Each arm of a six-rotor drone needs a beam between its hinge fitting and its motor mount, 1,200 in a year. Take the hinge's pivot as zero and measure outward.

The hinge fitting has a 25.1 mm bore from 13 to 49 mm, for a bonded joint, with a horizontal 3 mm cross pin at 34 mm. The motor mount clamps in a 25.1 mm bore from 390.5 mm to a shoulder at 419 mm; an M3 key screw enters from above at 404.5 mm. Pin and screw together must set the motor upright. Two 3.5 mm leads and a 1.6 mm one have to run from end to end, out of sight.

The rotor stands at 467 mm and pulls up with 32 N at most; the beam must bear 70 N there. Stiffness matters for steady flight, and so does mass. Cost counts as well: the craft is sold at a mid-range price.

Stress is greatest where the beam leaves the hinge fitting, 418 mm from the rotor: 70 N x 418 mm = 29 N m. A 25 x 1 mm tube has a section modulus of 435 mm³, which gives 67 MPa. 6061-T6 yields above 240 MPa, so strength is ample, and the tip bends 4.5 mm at 70 N.

Carbon tube would be lighter, but drawn aluminium is cheaper and weighs only 83 g here. The leads run inside.

The tube is sawn to 406 mm, from the seat at 13 mm to the shoulder at 419 mm. It has two 3.2 mm drillings. One goes across, 21 mm from the root, for the cross pin; it lies at mid-height, where bending stress is nil. The other goes through the top wall only, 391.5 mm from the root, for the key screw. Drilled in one jig, they fix the motor's angle.

The model, in build123d:

```python
"""Arm tube. x runs outward from its root, which lies 13 mm out from the pivot; z is up from the tube's axis.

PIVOT_R and ROTOR_R count from the craft's centre, SLEEVE_SEAT and CROSS_X from the pivot, CLAMP_X and TUBE_END from the rotor.
"""

from build123d import *

ROTOR_R = 625
KEY_HOLE = 3.2
ARM_D, ARM_WALL, ARM_L = 25, 1, 406
PIVOT_R = 158
SLEEVE_SEAT = 13
CROSS_X = 34
TUBE_END = PIVOT_R + SLEEVE_SEAT + ARM_L - ROTOR_R
CLAMP_X = -62.5


def side_plane(y=0):
    """A plane across the hinge axis, with x along the arm and z up; its normal is -y."""
    return Plane.XZ.offset(-y)


ARM_CROSS_AT = CROSS_X - SLEEVE_SEAT
ARM_KEY_AT = ARM_L + CLAMP_X - TUBE_END

with BuildPart() as tube:
    with BuildSketch(Plane.YZ):
        Circle(ARM_D / 2)
        Circle(ARM_D / 2 - ARM_WALL, mode=Mode.SUBTRACT)
    extrude(amount=ARM_L)
    with Locations(side_plane() * Pos(ARM_CROSS_AT, 0)):  # cross pin and key screw set the motor upright
        Hole(KEY_HOLE / 2)
    with Locations((ARM_KEY_AT, 0, ARM_D / 2)):
        Hole(KEY_HOLE / 2, ARM_D / 2)

result = tube.part
```
